Please design the cover that closes the rear of a robot joint. It must keep dust and splashes out (IP54), pass heat from the drive electronics to the air, and come off for service.

Datum: centre of the housing's bore at its rim face, x toward the joint's side port. The bore is Ø172, 15 deep; the rim is Ø206 outside. Four M4 threads, 8 deep, lie on Ø184 at 0, 90, 180 and 270°. Inside, two thermal pads of 22 × 12 mm must be pressed by a flat surface 9 mm above the rim, at x = -22, y = ±46. They bring roughly 24 W at rated torque. Paint may make the cover stick, and a fitter has only a flat blade. We need 600 a year.

The cover is round and seals in a bore, so I turn it from 6061, which also conducts the heat. A Ø171.9 spigot, 8 long, centres it. Its groove has a Ø169 root, leaving 1.5 mm for a 1.8 mm O-ring, a squeeze of 17 %. The screws stand outside that seal, their heads sunk 6.5 mm.

The ceiling lies 9 mm above the rim where the pads need it, under a plate 7 mm thick that spreads their heat. Seven milled grooves, 6 wide and 4 deep, add surface on the port half and leave 3 mm beneath. The pads press on the plain half, where the plate keeps its full 7 mm. A fine groove, 0.5 mm deep, follows the rim there.

Two notches under the rim, 10 wide, 1.5 high and 6 deep, take the blade. They end at radius 97, well outside the seal.

The part in build123d (millimetres):

```python
"""Large cap."""

import math
from collections import namedtuple
from build123d import *

LEAD_IN = 0.5
G18, G14 = 9.73, 13.16  # ISO 228 pipe threads
PITCH = {3: 0.5, 4: 0.7, 5: 0.8, 6: 1, 8: 1.25, 10: 1.5, 12: 1.75, 16: 2, 20: 1.5, 30: 1.5, 42: 1.5, G18: 0.907, G14: 1.337}
CLEAR = {3: 3.4, 4: 4.5, 5: 5.5, 6: 6.6, 8: 9, 10: 11, 12: 13.5}


class JointSize:
    """One size of joint. Its axis is z, from the housing's output end toward the cap; the side port looks along +x."""

    def __init__(self, **sizes):
        vars(self).update(sizes)
        self.gear_z = self.out_z + self.gear_out  # the reducer's flange meets the motor sleeve
        self.seat_z = self.gear_z + self.sleeve_lip  # the sleeve meets the housing
        self.gear_end = self.gear_z + self.gear_depth
        self.input_z = self.out_z + self.gear_long - 1
        self.rotor_z = self.gear_end + 5.5  # the rotor reaches over the reducer's input hub
        self.stack_z = self.rotor_z + 2
        self.stack_end = self.stack_z + self.stack
        self.rotor_end = self.stack_end + 2
        self.bearing_z = self.stack_end + self.coil + 1.5
        self.bearing_end = self.bearing_z + self.bearing_w
        self.brake_z = self.bearing_end + 4
        self.brake_end = self.brake_z + self.brake_t
        self.code_z, self.code_end = self.brake_end + 1, self.brake_end + 7  # both encoder rings
        self.board_z = self.brake_end + STANDOFF
        self.ceiling = self.length + self.cap_t - self.cap_plate
        self.hub_seat = self.journal - 1
        self.nose_d, self.shaft_bore, self.nose_w = self.tube_bearing
        self.nose_end = self.code_z - 1.5
        self.nose_z = self.nose_end - self.nose_w
        self.rear_pcd = (self.rear_d + self.stator_d) / 2
        self.race_d = race(self.journal, self.bearing_d)
        self.seal_bore, self.seal_d, self.seal_w = self.seal
        self.land_d, self.land_end = self.seal_d - 0.6, self.out_z + 1.5
        self.socket_d = self.port_bore - 2 * self.port_grip
        self.lane = min(self.tube_bore / 2 - 2.6, 9)  # the hose lies on the axis, the trunk's loose cores so far from it
        self.stay_z = self.board_z + BOARD_T + STANDOFF
        self.hose_z = self.stay_z + EAR_T + UNION_D / 2
        self.motor_rpm = round(self.speed * self.ratio * 60 / 360)
        self.amps = math.ceil(self.peak / (self.ratio * GEAR_EFFICIENCY * self.torque_constant))  # the drive board's limit, rms


def race(bore, d):
    """The outside of a ball bearing's inner ring."""
    return bore + round(0.28 * (d - bore))


UNION_D = 10.5
EAR_T = 3
STANDOFF = 15
BOARD_T = 1.6
CAP_SPIGOT = 8
CAP_CORD = 1.8
RIBS = 7
GEAR_EFFICIENCY = 0.75  # of the strain wave reducers
RIM_LINE = (2, 0.5)  # the groove round a cap's plain half: width and depth
PRY_W, PRY_DEEP, PRY_H, PRY_ANGLES = 10, 6, 1.5, (135, 315)  # the notches under a cap's rim that take a flat blade
DriveBoard = namedtuple("DriveBoard", "name d x hole posts stay_posts pegs plugs")
LARGE_BOARD = DriveBoard("Large", 138, -10, 40, [(33, 33), (33, -33), (-33, 33), (-33, -33)], (0, 1), [(-3, -5.7, 3), (-3, 5.7, 3)], {
    "motor": (-58.5, 0, 180), "trunk in": (8, -53, 90), "trunk out": (38, -13, 0), "control in": (8, 56, None), "control out": (8, 48, None),
    "brake": (27, 47, None), "encoder": (29, -45, None), "thermistor": (-56, -33, None)})
LARGE = JointSize(
    name="Large", barrel=206, offset=11, neck=182, step=25, length=215, port_z=98, port_x=126, port_d=180,
    cap_t=16, cap_edge=5, rib_pitch=11, groove=6, groove_depth=4, cap_pcd=184, cap_m=4, cap_screw=16, cap_grip=9.5,
    wall=6, mouth=172, cap_plate=7, skirt=172, seal=(160, 174, 6), seat_t=14, out_z=8, web=12,  # housing and flange
    port_bore=164, spigot=22, port_grip=12, port_n=12, port_m=6, port_screw=20,
    gear=40, ratio=120, rated=586, peak=802, speed=120, gear_d=170, gear_t=14, gear_pcd=158, gear_m=6, gear_screw=35, gear_body=140, gear_depth=40, gear_out=30, gear_long=79,
    gear_bore=46, gear_shaft=55, out_d=134, out_pcd=122, out_n=16, out_m=6, out_screw=20, in_d=64, in_pcd=55, in_m=4, gear_grams=(4300, 1300, 600),
    stator_d=115, stack=50, coil=6.5, stator_rim=2.8, air_d=87, rotor_bore=72, slots=24, poles=28, torque=8.2, motor_peak=23, torque_constant=0.2, motor_lead=3, motor_grams=(1100, 380, 670),
    sleeve_d=146, sleeve_lip=6, rear_d=131, rear_n=6, rear_m=4, rear_screw=40, journal=70, bearing_d=90, bearing_w=10, waves=6, preload=120,
    brake_t=18, brake_torque=10, brake_grams=(850, 110), brake_watts=20, tube_d=44, tube_seat=42, tube_bore=38, tube_bearing=(50, 65, 7), reader_turn=180, board=LARGE_BOARD)
UP = (Align.CENTER, Align.CENTER, Align.MIN)
Z = Vector(0, 0, 1)
Drilling = namedtuple("Drilling", "at along d depth kind blind sink bore")
Turning = namedtuple("Turning", "outside inside grooves", defaults=[()])


def polar(angle):
    return Vector(math.cos(math.radians(angle)), math.sin(math.radians(angle)), 0)


def ring(pcd, count, z=0, start=0, x=0):
    return [polar(start + 360 * k / count) * (pcd / 2) + Vector(x, 0, z) for k in range(count)]


def holes(mouths, along, d, depth, kind="plain", blind=False, sink=0, bore=None):
    return [Drilling(Vector(p), Vector(along), d, depth, kind, blind, sink, bore) for p in mouths]


def revolved(section):
    """The solid of a half section given as (diameter, z)."""
    with BuildPart() as body:
        with BuildSketch(Plane.XZ):
            Polygon(*[(d / 2, z) for d, z in section], align=None)
        revolve(axis=Axis.Z)
    return body.part


def hole_section(h):
    """A blind thread is drilled two pitches deeper, and a blind hole ends in the drill's point."""
    mouth = [(h.d, -0.5)]
    if h.sink:
        mouth = [(h.sink + 1, -0.5), (h.d, (h.sink - h.d) / 2)]
    if h.bore:
        mouth = [(h.bore[0], -0.5), (h.bore[0], h.bore[1]), (h.d, h.bore[1])]
    core, floor = (h.d - PITCH[h.d], h.depth + 2 * PITCH[h.d]) if h.kind == "tapped" else (round(h.d - 0.2, 1), h.depth + 1) if h.kind == "reamed" else (h.d, h.depth)
    end = [(h.d, h.depth + 0.3), (0, h.depth + 0.3)]
    if h.blind:
        end = ([(h.d, h.depth), (core, h.depth)] if core < h.d else []) + [(core, floor), (0, floor + 0.3 * core)]
    return [(0, -0.5), *mouth, *end]


def drill(drillings):
    """Cuts the holes into the part that is being built."""
    tools = [Location(Plane(h.at, z_dir=h.along)) * revolved(hole_section(h)) for h in drillings]
    add(tools, mode=Mode.SUBTRACT)


def broken(turning, size=LEAD_IN):
    """The same outline with a lead-in chamfer on each square outer corner."""
    loop = [Vector(d / 2, z) for d, z in turning.outside + turning.inside[::-1]]
    chains = ([], [])
    for k, p in enumerate(loop):
        back, ahead = loop[k - 1] - p, loop[(k + 1) % len(loop)] - p
        square = abs(back.dot(ahead)) < 1e-6 and ahead.cross(back).Z > 0 and p.X > 0
        c = min(size, 0.3 * back.length, 0.3 * ahead.length)
        points = [p + back.normalized() * c, p + ahead.normalized() * c] if square else [p]
        chains[k >= len(turning.outside)].extend((round(2 * q.X, 3), round(q.Y, 3)) for q in points)
    return Turning(chains[0], chains[1][::-1], turning.grooves)


def turned(turning, drillings=()):
    with BuildPart() as piece:
        add(revolved(turning.outside + turning.inside[::-1]))
        for root, z0, z1 in turning.grooves:
            add(revolved([(root, z0), (500, z0), (500, z1), (root, z1)]), mode=Mode.SUBTRACT)
        if drillings:
            drill(drillings)
    return piece.part


def seal_groove(root, cord, z):
    return (root, z - 0.675 * cord, z + 0.675 * cord)


def cap_seal_d(j):
    return j.mouth - 3


def cap_turning(j):
    spigot, hollow, ceiling = j.mouth - 0.1, j.mouth - 10, j.cap_t - j.cap_plate
    return broken(Turning(
        [(spigot, -CAP_SPIGOT), (spigot, 0), (j.barrel, 0), (j.barrel, j.cap_t - j.cap_edge), (j.barrel - 2 * j.cap_edge, j.cap_t)],
        [(hollow, -CAP_SPIGOT), (hollow, ceiling), (0, ceiling), (0, j.cap_t)],
        [seal_groove(cap_seal_d(j), CAP_CORD, -CAP_SPIGOT / 2)]))


def cap_holes(j):
    return holes(ring(j.cap_pcd, 4, j.cap_t), -Z, CLEAR[j.cap_m], j.cap_t, bore=(2 * j.cap_m, j.cap_t - j.cap_grip))


def cap_grooves(j):
    """The middles of the cooling grooves, on the half toward the port."""
    return [j.cap_m + 2 + j.groove / 2 + k * j.rib_pitch for k in range(RIBS)]


def rim_line_r(j):
    return j.cap_pcd / 2 - j.cap_m - 3


j = LARGE

with BuildPart() as lid:
    add(turned(cap_turning(j)))
    with BuildSketch(Plane.XY.offset(j.cap_t)):
        SlotArc(Edge.make_circle(rim_line_r(j), start_angle=90, end_angle=270), RIM_LINE[0])
    extrude(amount=-RIM_LINE[1], mode=Mode.SUBTRACT)
    with Locations(*[(x, 0, j.cap_t - j.groove_depth) for x in cap_grooves(j)]):
        Box(j.groove, j.barrel, j.cap_t, align=UP, mode=Mode.SUBTRACT)
    with BuildSketch():
        with Locations(*[Rot(0, 0, angle) * Pos(j.barrel / 2 - PRY_DEEP + PRY_W, 0) for angle in PRY_ANGLES]):
            SlotCenterToCenter(PRY_W, PRY_W)
    extrude(amount=PRY_H, mode=Mode.SUBTRACT)
    drill(cap_holes(j))

result = lid.part
```
